- Guards the left running gear of a tracked robot against hoses, rubble and walls.
- Datum: on the floor at mid-width; x forward, y left, z up. Sizes in mm.
- Two posts carry it, at x = −296 and 418, z = 267. Their 22 mm faces lie at y = 462, each with an M8 thread.
- The track's outer side runs at y = 436; keep at least 10 clear.
- Cover at least x = −550 to 550, z = 140 to 300.
- Two roller caps, 68 across, at x = −150 and 130, z = 402, must stay in reach with the guard on.
- A 2 mm strip will be rolled to follow the edge, so no corner may be tighter than 25 mm in radius.
- Nothing may stand further out than y = 525.
- Mud, spray and scraping; no steady load.
- 100 a year.

This is a long, thin guard on only two posts, so stiffness matters more than strength. I use 3 mm mild steel, cut by laser and creased once along its whole length at z = 245. Below the crease it leans in by 4°. At the bottom edge that is 8 mm, which still leaves 18 mm to the track.

The outline runs from x = −654 to 604 and from z = 128 to 412. Two notches dip to z = 323 under the roller caps, whose lowest point is at 368, so a tool reaches them with the guard in place. All corners are rounded by 25 mm or more for the strip, and the rear ones by 116 mm, so that hoses slide off.

Two 9 mm holes take the M8 screws. The outer face lies at y = 465, well inside the limit. A laser needs no tool for this outline, which suits 100 a year.

The model, in FreeCAD:

```python
"""Left side plate."""

import math
import FreeCAD as App
import Part
from FreeCAD import Vector

GUARD_Y = 462
GUARD_T = 3
GUARD_CREASE_Z = 245
GUARD_CREASE = 4
GUARD_POSTS, NOTCH_X = [(-296, 267), (418, 267)], (-170, 123)
GUARD_OUTLINE = [(580, 128, 35), (611, 367, 60), (NOTCH_X[1] + 96, 403, 25), (NOTCH_X[1] + 48, 323, 60), (NOTCH_X[1] - 48, 323, 60), (NOTCH_X[1] - 96, 412, 25),
                 (NOTCH_X[0] + 84, 412, 25), (NOTCH_X[0] + 44, 323, 55), (NOTCH_X[0] - 48, 323, 60), (NOTCH_X[0] - 100, 404, 25), (-654, 350, 116), (-654, 128, 116)]
CLEAR = {3: 3.4, 4: 4.5, 5: 5.5, 6: 6.6, 8: 9, 10: 11, 12: 13.5, 16: 18}


def rounded(corners, y):
    """A flat face through (x, z) corners; a third number rounds that corner."""
    points = [Vector(c[0], y, c[1]) for c in corners]
    arcs = []
    for i, p in enumerate(points):
        radius = corners[i][2]
        u = (points[i - 1] - p).normalize()
        v = (points[(i + 1) % len(points)] - p).normalize()
        half = u.getAngle(v) / 2
        reach = radius / math.tan(half)
        middle = p + (u + v).normalize() * (radius / math.sin(half) - radius)
        arcs.append((p + u * reach, middle, p + v * reach))
    edges = []
    for arc, following in zip(arcs, arcs[1:] + arcs[:1]):
        edges.append(Part.Arc(*arc).toShape())
        edges.append(Part.LineSegment(arc[2], following[0]).toShape())
    return Part.Face(Part.Wire(edges))


def folded(crease, side, t, r):
    """Sheet bent along its crease, given by the (y, z) corners of its inner face."""
    top, bend, bottom = [Vector(-700, y, z) for y, z in crease]
    angle = math.radians(GUARD_CREASE)
    upper, middle, lower = [Vector(0, side * math.cos(a), -math.sin(a)) for a in (0, angle / 2, angle)]
    centre = bend + Vector(0, 0, r * math.tan(angle / 2)) - upper * r
    inner = [top, centre + upper * r, centre + middle * r, centre + lower * r, bottom]
    outer = [top + upper * t, centre + upper * (r + t), centre + middle * (r + t), centre + lower * (r + t), bottom + lower * t]
    profile = Part.Wire([
        Part.LineSegment(inner[0], inner[1]).toShape(),
        Part.Arc(inner[1], inner[2], inner[3]).toShape(),
        Part.LineSegment(inner[3], inner[4]).toShape(),
        Part.LineSegment(inner[4], outer[4]).toShape(),
        Part.LineSegment(outer[4], outer[3]).toShape(),
        Part.Arc(outer[3], outer[2], outer[1]).toShape(),
        Part.LineSegment(outer[1], outer[0]).toShape(),
        Part.LineSegment(outer[0], inner[0]).toShape(),
    ])
    return Part.Face(profile).extrude(Vector(1400, 0, 0))


def guard_crease(side):
    """The side plate's inner face, creased along its length, as (y, z) corners."""
    return [(side * GUARD_Y, 450), (side * GUARD_Y, GUARD_CREASE_Z), (side * (GUARD_Y - 145 * math.tan(math.radians(GUARD_CREASE))), GUARD_CREASE_Z - 145)]


def side_plate(side):
    sheet = folded(guard_crease(side), side, GUARD_T, 3)
    sheet = sheet.common(rounded(GUARD_OUTLINE, -500).extrude(Vector(0, 1000, 0)))
    holes = [Part.makeCylinder(CLEAR[8] / 2, 1000, Vector(x, -500, z), Vector(0, 1, 0)) for x, z in GUARD_POSTS]
    return sheet.cut(holes)


plate = side_plate(1)

result = plate
Part.show(result)
```
